To hold a side window in a wafer grinder's hood, a clamp is needed that is screwed on from inside the hood. Sizes are centred on the wall's opening of 395 x 650 mm. The clamp bears on a steel rim, 468 x 723 mm outside and 436 x 691 mm inside, with ten M4 threads: at 0 and ±226 mm across on the lines 353.5 mm above and below the centre, and at ±226 mm across, ±117.8 mm high. In the rim lies a polycarbonate pane of 435 x 690 x 5 mm, 1.8 kg, on soft foam that lifts it 0.5 mm proud until it is clamped. Hands may push on the pane from outside. There are two windows a machine, so 80 clamps a year.

A flat frame is enough, because the rim behind the wall already sets the depth. Screwed down on it, the frame presses the pane back by 0.5 mm and so squeezes the foam by the same amount every time.

I cut it by laser from 2 mm DC01 steel and powder-coat it. The longest free length between screws is 236 mm, and the foam's push on it is soft.

Outside it matches the rim, 468 x 723 mm. Inside it is open to 405 x 660 mm. It therefore laps the pane by 15 mm on every side, which holds it against a push from outside, yet stays 5 mm back from the wall's edge and doesn't narrow the view.

The ten holes are 4.5 mm wide, so M4 screws find their threads even if the welded rim is slightly off. The pattern is symmetrical, so one part fits both sides of the machine, either way up.

CAD program (FreeCAD, mm):

```python
"""Window frame."""

import FreeCAD as App
import Part
from FreeCAD import Vector


def pm(half, about=0):
    return about - half, about + half


def grid(xs, ys, zs):
    """Every point with one of these x, y and z; each is a number or several."""
    xs, ys, zs = (v if isinstance(v, (tuple, list)) else (v,) for v in (xs, ys, zs))
    return [Vector(x, y, z) for x in xs for y in ys for z in zs]


def row(pitch, count, about=0):
    return [about + pitch * (k - (count - 1) / 2) for k in range(count)]


CLEAR = {3: 3.4, 4: 4.5, 5: 5.5, 6: 6.6, 8: 9, 10: 11, 12: 13.5, 16: 17.5}
SHEET = 2
WINDOW_W = 395
WINDOW_H = 650
WINDOW_R = 15
PANE_LAP = 20
SEAT_W = 16
SEAT_OUT = PANE_LAP + 0.5 + SEAT_W
WINDOW = (WINDOW_W, WINDOW_H)


def pad(w, h, length, r):
    box = Part.makeBox(w, h, length, Vector(-w / 2, -h / 2, 0))
    corners = [e for e in box.Edges if e.BoundBox.ZLength > length / 2]
    return box.makeFillet(r, corners)


def pane_holes(w, h, z):
    x, y = (side / 2 + SEAT_OUT - SEAT_W / 2 for side in (w, h))
    across, up = (1 + round(side / 220) for side in (w, h))
    return grid(row(2 * x / (across - 1), across), pm(y), z) + grid(pm(x), row(2 * y / (up - 1), up)[1:-1], z)


def pane_frame_cuts(w, h):
    opening = pad(w + 10, h + 10, SHEET, WINDOW_R + 5)
    holes = [Part.makeCylinder(CLEAR[4] / 2, SHEET, p) for p in pane_holes(w, h, 0)]
    return [opening] + holes


frame = pad(WINDOW_W + 2 * SEAT_OUT, WINDOW_H + 2 * SEAT_OUT, SHEET, 8)
frame = frame.cut(pane_frame_cuts(*WINDOW))

result = frame
Part.show(result)
```
